Holds the seat and the guide of a small valve under a disinfectant tank. It must unscrew from below for cleaning.

- Datum: the tank's underside, on the outlet's axis; z up, into the tank.
- Outlet: M24 x 1.5 thread from z 4 to 12. Below it is a 31 mm counterbore, open at z = -2. A 2 mm silicone gasket lies against its end at z = 4.
- Stem: 2.9 mm across. It carries an 11 mm silicone disc on top, whose underside is at z = 15 when shut. Its 14 mm foot has its upper face at z = 0.5.
- Spring: 4.2 mm across, round the stem. It needs 8.5 mm between that foot and its upper seat when shut.
- The stem is pushed up to open, by a lever from below.
- Flow: at least 2 L/h with only 10 mm of liquid above the seat.
- Shut, it must hold 400 mm of liquid with a 0.4 N spring.
- 200 a year.

With only 0.4 N to shut it, the valve seals only if seat and guide are true to each other. I turn it from PP bar and cut seat, guide and thread in one chucking. PP withstands the disinfectant.

The seat at z = 15 is a ring of 8 mm bore with a land only 0.6 mm wide. There the spring presses with about 25 kPa (0.4 N on 16 mm²), six times the liquid's 3.9 kPa. The 3.1 mm guide is 5 mm long. An 18 mm recess below leaves room for the stem's foot, and its roof at z = 9 gives the spring its 8.5 mm.

Liquid passes through three 1.6 mm holes round the guide. They let through about 5.8 L/h at 10 mm of head (6 mm² x 0.27 m/s). The 30 mm head squeezes the gasket to 1.6 mm. It sits wholly in the counterbore, so I give it two 2.5 mm holes for a pin spanner.

The model, in CadQuery:

```python
"""Valve body."""

import cadquery as cq

OUTLET_SEAT = (31, 4)
VALVE_THREAD, VALVE_HEAD, VALVE_RECESS, SPANNER_HOLES = (24, 1.5), (30, 4), (18, 9), (12, 2.5, 1.8)
SEAT_Z, SEAT_BORE, GUIDE_D, FEED_HOLES = 15, 8, 3.1, (3.1, 3, 1.6)
SEAL_GAP = 1.6


def thread_end(d, pitch, shoulder, tip):
    """The outline of a male thread, from its relief at the shoulder to its chamfered tip."""
    way, root = (1 if tip > shoulder else -1), d / 2 - 2 * pitch / 3
    relief = shoulder + way * 1.5 * pitch
    return [(root, shoulder), (root, relief), (d / 2, relief), (d / 2, tip - way * 2 * pitch / 3), (root, tip)]


VALVE_SHOULDER = OUTLET_SEAT[1] - SEAL_GAP
VALVE_FOOT = VALVE_SHOULDER - VALVE_HEAD[1]
VALVE = [(VALVE_RECESS[0] / 2, VALVE_FOOT), (VALVE_HEAD[0] / 2, VALVE_FOOT), (VALVE_HEAD[0] / 2, VALVE_SHOULDER), *thread_end(*VALVE_THREAD, VALVE_SHOULDER, SEAT_Z - 2),
         (SEAT_BORE / 2 + 2.6, SEAT_Z - 2), (SEAT_BORE / 2 + 0.6, SEAT_Z), (SEAT_BORE / 2, SEAT_Z), (SEAT_BORE / 2, SEAT_Z - 1), (GUIDE_D / 2, SEAT_Z - 1),
         (GUIDE_D / 2, VALVE_RECESS[1]), (VALVE_RECESS[0] / 2, VALVE_RECESS[1])]

body = cq.Workplane("XZ").polyline(VALVE).close().revolve(360, (0, 0, 0), (0, 1, 0))

radius, count, feed_d = FEED_HOLES
feed_holes = cq.Workplane("XY").polarArray(radius, 0, 360, count).circle(feed_d / 2).extrude(SEAT_Z)

circle, d, depth = SPANNER_HOLES
spanner_holes = (
    cq.Workplane("XY")
    .workplane(offset=VALVE_FOOT)
    .polarArray(circle, 0, 360, 2)
    .circle(d / 2)
    .extrude(depth)
)

result = body.cut(feed_holes).cut(spanner_holes)
```
